This block cools two power modules, each giving 1,250 W through a 138 x 128 mm base, with 6 L/min of water at up to 50 kPa drop and 10 bar test pressure; 500 are needed a year, within 185 x 360 x 22 mm. From its centre, with y pointing away from the ports, the modules sit at y = −92 and 83 on faces flat to 0.05 mm, each held by six M6 screws 9.7 mm deep, in rows at x = ±62, at 0 and ±57 mm along y from the module's centre; an M6 earth screw goes at (−70, 156) and nine M3 clip screws where the top is free. The flat underside takes frame screws, M6, at (±72.5, ±120) and a flush 2.2 mm cover, shaped to suit and stir-welded with an 11 mm tool shoulder, while G1/8 fittings with 15.5 mm hexagons enter one end at x = ±47.5, at mid-thickness.

Heat, pressure and 28 threads call for a conductive, strong, weldable alloy: 6061-T6 plate, milled, since 500 a year doesn't repay a mould.

- **Channel:** four passes in series bring both ports to one end. Each has three grooves 2 mm wide and 9.8 mm deep, so the water runs at 1.7 m/s.
- **Lands:** 11 mm between passes, so the weld tool's whole shoulder bears on metal. The cover's ledge is at least 5.5 mm wide for the same reason.
- **Thickness:** 4 mm of floor, 9.8 of groove and 2.2 of cover make 16 mm. The hexagons stay inside it, and 3.1 mm of wall remains round the port threads.
- **Ports:** 7 mm throats open into round-nosed plenums that serve all three grooves.
- **Threads:** the M6 holes are blind, 14 mm deep with 10 mm of full thread. Two M3 holes stand on lands, 4 mm from the water.

Outline, seats and threads are cut after welding, which bows the plate.

The model, in CadQuery:

```python
"""Plate body."""

import cadquery as cq

PLATE_W, PLATE_L, PLATE_T = 165, 330, 16
EDGE_BREAK, CORNER_R = 0.2, 0.5
FRONT_SEAT, MODULE_PITCH = -92, 175  # the margin is narrow at the ports, wider at the rear
SEATS = [FRONT_SEAT, FRONT_SEAT + MODULE_PITCH]
MOUNT_ROWS, MOUNT_PITCH = 124, 57  # hole pattern of the 140 x 130 module standard
MOUNTS = [(i * MOUNT_ROWS / 2, j * MOUNT_PITCH) for i in (-1, 1) for j in (-1, 0, 1)]
SCREW_HOLES = sorted((x, seat + y) for seat in SEATS for x, y in MOUNTS)
SCREW_D, SCREW_CORE, SCREW_TAPPED, SCREW_DRILLED = 6, 5, 12.5, 14  # M6, blind: 10 of full thread and the tap's lead
FIXING_HOLES = [(i * 72.5, j * 120) for i in (-1, 1) for j in (-1, 1)]  # M6 in the underside, for the converter's frame
EARTH_HOLE = (-70, 156)  # M6 in the rear margin, for the earth lug alone
MOUTH = 0.4  # a countersink is this much wider than its thread
SHEET_T, SKIM = 3, 0.8  # the skim takes off the shoulder's track and up to 0.6 of bow
COVER_T = SHEET_T - SKIM
SHOULDER_D = 3 * SHEET_T + 2
LEDGE, LAND_W = SHOULDER_D / 2, SHOULDER_D  # under the cover's rim, and between two passes
PASSES, PASS_W, GROOVE_W = 4, 15.5, 2
PASS_PITCH = PASS_W + LAND_W
LANES = [i * (PASS_W - GROOVE_W) / 2 for i in (-1, 0, 1)]  # three grooves side by side in each pass
FLOOR_T = 4  # metal between coolant and modules
FIELD_W, FIELD_L = PASSES * PASS_PITCH - LAND_W, 304
TURN_Y = (FIELD_L - PASS_PITCH - PASS_W) / 2
PASS_X = (FIELD_W - PASS_W) / 2  # the middle of an outer pass
CLIP_D, CLIP_CORE, CLIP_TAPPED, CLIP_DRILLED = 3, 2.5, 7, 9
CLIP_HOLES = [(-22, -160.5), (38, -160.5), (75, 50), (75, 150), (-72, 8), (-65, 10), (-58, 7),
              (-PASS_PITCH, 7), (PASS_PITCH, 7)]  # these two stand on lands, 4 from the coolant
PORT_X, PORT_Z = 47.5, PLATE_T / 2
PORT_D = 9.728
PORT_MOUTH = 9.9
PORT_TAPPED = 11
PORT_CORE, PORT_DRILLED, DRILL_ANGLE = 8.8, 13, 118  # tapped while still blind, short of the rim weld
THROAT_D, THROAT_DRILLED = 7, 28  # runs on into the plenum, 1.5 clear of the weld's root
PLENUM_R, PLENUM_NOSE, PLENUM_Y = 4.5, -135.5, -126.5
PLENUM = [(PORT_X, PLENUM_Y), (PORT_X, PLENUM_NOSE), (PASS_X - PASS_W / 2 + PLENUM_R, PLENUM_Y)]  # centres of its corners
SEAM_R = PLENUM_R + LEDGE
SEAM_X, SEAM_Y = FIELD_W / 2 + LEDGE, FIELD_L / 2 + LEDGE
WING_X, WING_Y, WING_END, WING_ROOT = PORT_X + SEAM_R, PLENUM_NOSE - SEAM_R, -120, -108
TONGUE_ROOT, TONGUE_TIP = 24, 12
HALF_SEAM = [(SEAM_X, SEAM_Y), (SEAM_X, WING_ROOT), (WING_X, WING_END), (WING_X, WING_Y), (TONGUE_ROOT, WING_Y), (TONGUE_TIP, -SEAM_Y)]
SEAM = [(-x, y) for x, y in HALF_SEAM] + HALF_SEAM[::-1]


def groove_runs(lane):
    """Start and end of each straight of one groove, from inlet to outlet; half circles join them."""
    runs = []
    for i in range(PASSES):
        way = (-1) ** i
        x = -PASS_X + i * PASS_PITCH + way * lane
        start = PLENUM_Y if i == 0 else -way * TURN_Y
        end = PLENUM_Y if i == PASSES - 1 else way * TURN_Y
        runs.append(((x, start), (x, end)))
    return runs


def groove(lane):
    first, *others = groove_runs(lane)
    path = cq.Workplane("XY").moveTo(*first[0]).lineTo(*first[1])
    for start, end in others:
        path = path.tangentArcPoint(start, relative=False).lineTo(*end)
    return path.offset2D(GROOVE_W / 2).extrude(PLATE_T - FLOOR_T)


body = (
    cq.Workplane("XY")
    .box(PLATE_W, PLATE_L, PLATE_T, centered=(True, True, False))
    .edges("|Z").fillet(CORNER_R)
    .faces("|Z").edges().chamfer(EDGE_BREAK)
)

# seat of the cover
seat = cq.Workplane("XY").polyline(SEAM).close().extrude(COVER_T).edges("|Z").fillet(SEAM_R)
body = body.cut(seat)

# serpentine grooves between two plenums
plenum = (
    cq.Workplane("XY")
    .polyline(PLENUM[::-1]).close()
    .offset2D(PLENUM_R)
    .extrude(PLATE_T - FLOOR_T)
)
body = body.cut(plenum).cut(plenum.mirror("YZ"))
for lane in LANES:
    body = body.cut(groove(lane))

# ports
ports = [(-PORT_X, 0), (PORT_X, 0)]
front = cq.Workplane("XZ", origin=(0, -PLATE_L / 2, PORT_Z))
throat = cq.Workplane("XZ", origin=(0, -PLATE_L / 2 + PORT_DRILLED, PORT_Z))
body = (
    body.copyWorkplane(front)
    .pushPoints(ports).cskHole(PORT_D, PORT_MOUTH, 90, PORT_TAPPED)
    .pushPoints(ports).hole(PORT_CORE, PORT_DRILLED)
    .copyWorkplane(throat)
    .pushPoints(ports).cskHole(THROAT_D, PORT_CORE, DRILL_ANGLE, THROAT_DRILLED - PORT_DRILLED)
)

# threaded holes
top = cq.Workplane("XY", origin=(0, 0, PLATE_T))
underside = cq.Workplane(cq.Plane(origin=(0, 0, 0), xDir=(1, 0, 0), normal=(0, 0, -1)))
for face, points in ((top, SCREW_HOLES + [EARTH_HOLE]), (underside, FIXING_HOLES)):
    body = (
        body.copyWorkplane(face)
        .pushPoints(points).cskHole(SCREW_D, SCREW_D + MOUTH, 90, SCREW_TAPPED)
        .pushPoints(points).hole(SCREW_CORE, SCREW_DRILLED)
    )
body = (
    body.copyWorkplane(top)
    .pushPoints(CLIP_HOLES).cskHole(CLIP_D, CLIP_D + MOUTH, 90, CLIP_TAPPED)
    .pushPoints(CLIP_HOLES).hole(CLIP_CORE, CLIP_DRILLED)
)

result = body
```
